- Holds the two taper roller bearings (50 x 80 x 20) on which a manipulator's turret turns, at 20° a second at most.
- Datum: the housing's foot, z up.
- The spindle sets the bearings: back to back, outer faces at z 0 and z 74.
- It hangs in a deck plate 9.53 thick whose top is at z 59, with a 120 H7 hole and eight M8 threads on a 160 circle, the first at 22.5°.
- A sheet hood rests on it at z 71.1, with a 112 hole, an 8.5 hole that the stop pin passes through, and four M5 screws on the 160 circle at 45°.
- Under the foot hangs a gear plate: four M6 on a 95 circle at 45°, two 6 mm dowels at 0° and 180°.
- An 8 mm stop pin stands at radius 80, at 90°. It takes 1.25 kN.
- Tilting moment 260 Nm, weight 0.4 kN.
- Five a year.

With bearing middles 54 mm apart, 260 Nm puts at most 260 / 0.054 = 4.8 kN on each, so aluminium seats are enough. I turn the housing from 6061-T6. At five a year a casting would need a pattern and the same machining.

Both seats are bored 0.03 mm tight. Between them a 73 mm land leaves a shoulder 3.5 mm high for each outer ring, so the seats are bored from both ends.

The 184 mm flange lies on the deck and is 12.1 mm thick, filling the space up to the hood. Its M8 holes are countersunk, so the hood rests flat on it. It also holds the M5 threads and the stop pin's pressed seat. Below it a 119.88 spigot, 10 mm long, centres the housing in the deck.

Further down the outside shrinks to 108 mm. That leaves a 14 mm wall round the lower bearing, enough for M6 threads and reamed dowel holes on the 95 circle.

The part in OpenSCAD (millimetres):

```openscad
// Turret housing. Two taper roller bearings, back to back; z from its foot.

$fn = 96;
eps = 0.01;

PITCH = 1.0;       // M6
CLEARANCE = 9.0;   // M8
SUNK_HEAD = 2.24;  // times the thread, ISO 10642
seat = 80;         // bearing 32010
wide = 20;
PILOT = 0.12;      // comes off a spigot that centres a flange
LEAD_IN = 0.5;     // chamfer at the mouth of a milled seat or a reamed hole
DOWEL_D = 8;
PRESS = 0.03;
DECK_Z = 445;
DECK_PLATE_TOP = 431;
COVER_T = 1.9;
REGISTER_D = 120;
REGISTER_BOLTS = 160;
HOUSING_TOP = 446;
HOUSING_FOOT = 372;
HOUSING_FOOT_BOLTS = 95;
FOOT_DOWEL_D = 6;
FOOT_DOWEL_DEEP = 11;
TURRET_STOP_R = 80;

high = HOUSING_TOP - HOUSING_FOOT;
under = DECK_PLATE_TOP - HOUSING_FOOT;
top = DECK_Z - COVER_T - HOUSING_FOOT;

module circle_of(diameter, count, start = 0) {
    for (k = [0 : count - 1])
        rotate([0, 0, start + k * 360 / count])
            translate([diameter / 2, 0, 0])
                children();
}

module on_top(z) {
    translate([0, 0, z]) children();
}

module from_below() {
    rotate([180, 0, 0]) children();
}

function run(steps) = [
    for (i = [0 : len(steps) - 1])
        for (z = [i == 0 ? 0 : steps[i - 1][1], steps[i][1]])
            [steps[i][0] / 2, z]
];

function reversed(list) = [for (i = [len(list) - 1 : -1 : 0]) list[i]];

function toward(from, to, length) = from + (to - from) * length / norm(to - from);

// Steps of a turned piece as [diameter, z where it ends], outside and inside; corners that lead a part in are chamfered.
module half_section(outside, inside, edge = 0.5) {
    corners = concat(run(outside), reversed(run(inside)));
    n = len(corners);
    polygon([
        for (i = [0 : n - 1])
            let (a = corners[(i + n - 1) % n], b = corners[i], c = corners[(i + 1) % n])
                each cross(b - a, c - b) > 0
                    ? [toward(b, a, edge), toward(b, c, edge)]
                    : [b]
    ]);
}

// Hole that runs in from z = 0, downwards.
module drill(d, depth) {
    translate([0, 0, -depth])
        cylinder(d = d, h = depth + eps);
}

// Hole with a lead-in, for what is pressed or pushed in.
module bore(d, depth) {
    drill(d, depth);
    translate([0, 0, -LEAD_IN])
        cylinder(r1 = d / 2, r2 = d / 2 + LEAD_IN + eps, h = LEAD_IN + eps);
}

// Blind thread, drilled three pitches deeper.
module tap(m, depth) {
    drill(m, depth);
    drill(m - PITCH, depth + 3 * PITCH);
}

module countersink(m, depth) {
    sink = (SUNK_HEAD - 1) * m / 2;
    drill(CLEARANCE, depth);
    translate([0, 0, -sink])
        cylinder(r1 = m / 2, r2 = SUNK_HEAD * m / 2 + eps, h = sink + eps);
}

module housing() {
    through = top - under + eps;
    difference() {
        rotate_extrude($fn = 360)
            half_section(
                [[108, under - 10], [REGISTER_D - PILOT, under], [REGISTER_BOLTS + 24, top], [100, high]],
                [[seat - PRESS, wide], [seat - 7, high - wide], [seat - PRESS, high]]
            );
        on_top(top) {
            circle_of(REGISTER_BOLTS, 8, 22.5) countersink(8, through);
            circle_of(REGISTER_BOLTS, 4, 45) drill(5, through);
            translate([0, TURRET_STOP_R, 0]) bore(DOWEL_D - PRESS, through);
        }
        from_below() {
            circle_of(HOUSING_FOOT_BOLTS, 4, 45) tap(6, 13);
            circle_of(HOUSING_FOOT_BOLTS, 2) bore(FOOT_DOWEL_D - PRESS, FOOT_DOWEL_DEEP);
        }
    }
}

housing();
```
